The cables and hoses that feed a robot arm connect at the back of its base, through this panel. Datum: its seat on the base, at mid-width; x outward, y across, z up from the table, mm.
- Base: M4 threads at y ±35, z 14 and 58. Side walls at least 81 apart. The opening ends at z 111 under a lintel that starts 21 further out than the seat.
- Cable gland: M32 thread at y 9.5, z 32.
- Earth terminal: M4 at y −21, z 13.
- Two upright snap-in sockets, 5.6 wide, for panels up to 2 thick: 34 long at y −26, z 43; 24 long at y −17, z 48.
- Air block: 26 round, with M4 screws 28 to each side. It must look outward and 45° down, centred at z 80.
- Users tug at cables and hoses. Dry, indoors.
- 3,000 a year.

The seat and the lintel lie in different planes, and the air block must look down at 45°. One sheet with two 45° bends answers both: it stands flat on the seat to z 68, slopes out by 24 mm, and ends upright at z 110.5, just under the lintel. The air block sits in the slope.

It is 1.9 mm DC01, laser cut, bent and zinc plated. That thickness suits the sockets' latches. The laser cuts every opening in the flat, so odd socket shapes add no tool; gland, sockets and air block have 0.4 mm of play. With plain bends the air block's hole wouldn't stay round: its edge is 3.8 mm from each bend line, and this sheet needs about 5.7 mm, two thicknesses and the inside radius. So a slit 1 mm wide and 20 mm long runs along both bend lines, centred on the hole; the laser cuts them with the rest, and 58 mm of each bend stays whole.

The panel is 78 mm wide, which leaves at least 1.5 mm at each side wall. About 7.5 mm of sheet remains between the gland's hole and the nearer socket. The four screws stand near the edges of the lower part, on both sides of the gland, where the cables pull.

The part in build123d (millimetres):

```python
"""Rear panel."""

from build123d import *

def pair(x, y):
    return [(x, y), (x, -y)]


CLEAR = {3: 3.4, 4: 4.5, 5: 5.5, 6: 6.6, 8: 9}
SHEET = 1.9
PANEL_HALF = 39
PANEL_LINE = [(SHEET / 2, 5), (SHEET / 2, 68), (SHEET / 2 + 24, 92), (SHEET / 2 + 24, 110.5)]
PANEL_SCREWS = [(y, z) for y in (-35, 35) for z in (14, 58)]
PANEL_GLAND, PANEL_EARTH, PANEL_SOCKETS = (9.5, 32), (-21, 13), [(-26, 43), (-17, 48)]
SOCKET_LENGTHS = (34, 24)
SOCKET_WIDTH = 5.6
GLAND_THREAD = 32
PORT_D = 26
PORT_SCREWS = pair(0, 28)
BEND_SLIT = (1, 20)  # width and length; keeps the bends from pulling the air block's hole out of round


def strip(line, thickness, plane):
    """The sketch of a bent sheet along its mid-line, with inside radii of one thickness."""
    points = [Vector(*p) for p in line]
    normals = [Vector(a.Y - b.Y, b.X - a.X).normalized() for a, b in zip(points, points[1:])]
    mitres = [(m + n) * (thickness / 2 / (1 + m.dot(n))) for m, n in zip(normals[:1] + normals, normals + normals[-1:])]
    with BuildSketch(plane) as sketch:
        Polygon(*[p - m for p, m in zip(points, mitres)], *[p + m for p, m in zip(points, mitres)][::-1], align=None)
        for p, mitre, m, n in zip(points[1:], mitres[1:], normals, normals[1:]):
            inward = mitre if m.cross(n).Z > 0 else -mitre
            fillet(sketch.vertices().sort_by_distance(p + inward)[0], thickness)
            fillet(sketch.vertices().sort_by_distance(p - inward)[0], 2 * thickness)
    return sketch.sketch


PORT_SEAT = Pos((PANEL_LINE[1][0] + PANEL_LINE[2][0]) / 2, 0, (PANEL_LINE[1][1] + PANEL_LINE[2][1]) / 2) * Rot(0, 135, 0) * Pos(0, 0, SHEET / 2)

with BuildPart() as panel:
    extrude(strip(PANEL_LINE, SHEET, Plane.XZ), amount=PANEL_HALF, both=True)
    with BuildSketch(Plane.YZ):
        with Locations(*PANEL_SCREWS, PANEL_EARTH):
            Circle(CLEAR[4] / 2)
        with Locations(PANEL_GLAND):
            Circle(GLAND_THREAD / 2 + 0.2)
        for place, length in zip(PANEL_SOCKETS, SOCKET_LENGTHS):
            with Locations(place):
                Rectangle(SOCKET_WIDTH + 0.4, length + 0.4)
    extrude(amount=SHEET, mode=Mode.SUBTRACT)
    with Locations(PORT_SEAT):
        Hole(PORT_D / 2 + 0.2, 2 * SHEET)
        with Locations(*PORT_SCREWS):
            Hole(CLEAR[4] / 2, 2 * SHEET)
    with Locations(*[Pos(x, 0, z) * Rot(0, 112.5, 0) for x, z in PANEL_LINE[1:3]]):  # square to the middle of each bend
        Box(*BEND_SLIT, 2 * SHEET, mode=Mode.SUBTRACT)

result = panel.part
```
